Each strut of a positioner carries its motor electronics in a box on the side of a 108 mm round housing; 120 boxes a year. The datum is the middle of the box's outer face, 67 from the housing's axis, with x up the strut. M3 × 20 flat-head screws at x = ±57 enter the housing. The board, 74 × 58 × 1.6, is centred at x = 14 and held by M2.5 × 5 screws at x = −11 and 47, y = ±25.5; its plugs face the housing. Its transistors shed heat through a soft pad, 3.5 thick and to be squeezed to 3, under the board. The outer face takes a D-sub socket at (−38, −19), cut-out 28.8 × 11.4, with M3 threads 33.3 apart, and an M12 × 1 socket at (−44, 17).

The box is also the heat path, so I mill it from solid 6061-T6. The pad presses on a 4 mm floor, and the board's bosses stand 3 mm above that, which sets the squeeze.

The back is cut to the housing's 54 mm radius. Heat and load pass straight into the strut, and no bracket is needed. Between that saddle and the face the box is 13 mm deep in the middle and about 26 mm at the sides.

Outside it measures 124 × 70 mm, with 5 mm chamfers along the face. The pocket is 118 × 60 mm, which leaves the board 1 mm on each side. Its 3.5 mm corners suit an ordinary cutter.

Solid lugs at both ends carry the two countersunk screws. The 4 mm floor also gives the sockets' threads their depth. Pocket and saddle are milled from the back, then the face is finished.

The part in build123d (millimetres):

```python
"""Side box."""

import math
from collections import namedtuple
from build123d import *

Tap = namedtuple("Tap", "d pitch core clear")  # ISO 261 thread, tap drill, ISO 273 clearance hole
M2_5 = Tap(2.5, 0.45, 2.05, 2.7)
M3 = Tap(3, 0.5, 2.5, 3.4)
M12_FINE = Tap(12, 1, 11, 13)
RUN_OUT = 3  # pitches of drilled hole under a blind thread
POINT_ANGLE = 140
SINK_D = 7  # countersink for ISO 10642 M3
Shell = namedtuple("Shell", "flange screws cut back front")  # D-sub to IEC 60807: flange, pitch of its holes, panel cut-out, rear and front shell
SHELL_A = Shell((39.1, 12.5), 33.3, (28.8, 11.4), (27.5, 10.7), (24.7, 7.9))
SHELL_FLANK = 80
SHELL_R = 3.4
HOUSING_D = 108
BOX_L = 124
BOX_W = 70
BOX_FACE = 67
BOX_CHAMFER = 5
BOX_FLOOR, BOX_POCKET_L, BOX_POCKET_W, BOX_POCKET_R = 4, 118, 60, 3.5
BOX_SCREW_X, BOX_LUG_R = 57, 4.5  # two countersunk screws
BOARD_X = 18
BOARD_Z = 7
BOARD_SCREW, BOSS_R, BOARD_TAP_DEPTH = (29, 25.5), 4.5, 4
SIGNAL_AT = (-38, -19)  # D-sub, shell size A
POWER_AT = (-44, 17)  # M12 panel plug, T-coded
Section = namedtuple("Section", "outside bore")
ON_BASE = (Align.CENTER, Align.CENTER, Align.MIN)
HANGING = (Align.CENTER, Align.CENTER, Align.MAX)
UNDERSIDE = Rot(180, 0, 0)


def chamfered(section):
    """The closed outline of a section as (radius, z), its chamfers cut."""
    corners = [(Vector(p[0] / 2, p[1]), p[2] if len(p) > 2 else 0) for p in [*section.outside, *reversed(section.bore)]]
    outline = []
    for (before, _), (at, size), (after, _) in zip(corners[-1:] + corners, corners, corners[1:] + corners[:1]):
        outline += [at + (before - at).normalized() * size, at + (after - at).normalized() * size] if size else [at]
    return [(p.X, p.Y) for p in outline]


def half_section(section):
    with BuildSketch(Plane.XZ) as sketch:
        Polygon(*chamfered(section), align=None)
    return sketch.sketch


def point_length(d):
    return d / 2 / math.tan(math.radians(POINT_ANGLE / 2))


def drilled(d, depth, mouth=0.0):
    """What a drill takes under z = 0, with a countersunk mouth."""
    top = [(d, (d - mouth) / 2), (mouth, 0)] if mouth else [(d, 0)]
    with BuildPart() as hole:
        revolve(half_section(Section([(d, -depth), *top], [(0, -depth - point_length(d)), (0, 0)])), Axis.Z)
    return hole.part


def tapped(tap, depth):
    """A blind thread with its drilled run-out."""
    with BuildPart() as hole:
        add(drilled(tap.core, depth + RUN_OUT * tap.pitch))
        add(drilled(tap.d, 0.01 + tap.pitch, tap.d + tap.pitch) & Cylinder(tap.d, tap.pitch, align=HANGING, mode=Mode.PRIVATE))
        Cylinder(tap.d / 2, depth, align=HANGING)
    return hole.part


def d_outline(size, r=SHELL_R):
    """A D-sub's shell or cut-out; its length is measured over the rounded corners."""
    with BuildSketch() as outline:
        Trapezoid(size[0] - 2 * r + 2 * r / math.tan(math.radians(SHELL_FLANK / 2)), size[1], SHELL_FLANK)
        fillet(outline.vertices(), r)
    return outline.sketch


BOARD_SCREWS = [(sx * BOARD_SCREW[0], sy * BOARD_SCREW[1]) for sx in (-1, 1) for sy in (-1, 1)]
SIGNAL_TAPS = [(SIGNAL_AT[0] + s * SHELL_A.screws / 2, SIGNAL_AT[1]) for s in (-1, 1)]


def box_pocket_outline(z):
    """The pocket at that height: a lug for each box screw and, under the board, a boss for each of its screws."""
    with BuildSketch(Plane.XY.offset(z)) as outline:
        Rectangle(BOX_POCKET_L, BOX_POCKET_W)
        with GridLocations(2 * (BOX_SCREW_X + BOX_LUG_R), 0, 2, 1):
            SlotCenterToCenter(2 * BOX_LUG_R, 2 * BOX_LUG_R, mode=Mode.SUBTRACT)
        if z < BOARD_Z:
            with Locations(*[(BOARD_X + x, y + math.copysign(BOSS_R, y)) for x, y in BOARD_SCREWS]):
                SlotCenterToCenter(2 * BOSS_R, 2 * BOSS_R, rotation=90, mode=Mode.SUBTRACT)
        offset(amount=-BOX_POCKET_R)
        offset(amount=BOX_POCKET_R)
    return outline.sketch


with BuildPart() as box:
    Box(BOX_L, BOX_W, BOX_FACE - HOUSING_D / 4, align=ON_BASE)
    chamfer(box.edges().filter_by(Axis.X).group_by(Axis.Z)[0], BOX_CHAMFER)
    with Locations((0, 0, BOX_FACE)):
        Cylinder(HOUSING_D / 2, BOX_L, rotation=(0, 90, 0), mode=Mode.SUBTRACT)
    for z in (BOARD_Z, BOX_FLOOR):
        extrude(box_pocket_outline(z), BOX_FACE, dir=(0, 0, 1), mode=Mode.SUBTRACT)
    with Locations(*[(BOARD_X + x, y, BOARD_Z) for x, y in BOARD_SCREWS]):
        add(tapped(M2_5, BOARD_TAP_DEPTH), mode=Mode.SUBTRACT)
    with BuildSketch():
        with Locations(SIGNAL_AT):
            add(d_outline(SHELL_A.cut), rotation=180)
        with Locations(*SIGNAL_TAPS):
            Circle(M3.d / 2)
        with Locations(POWER_AT):
            Circle(M12_FINE.d / 2)
    extrude(amount=BOX_FLOOR, mode=Mode.SUBTRACT)
    with Locations(*[Pos(s * BOX_SCREW_X, 0) * UNDERSIDE for s in (-1, 1)]):
        add(drilled(M3.clear, BOX_FACE, SINK_D), mode=Mode.SUBTRACT)

result = box.part
```
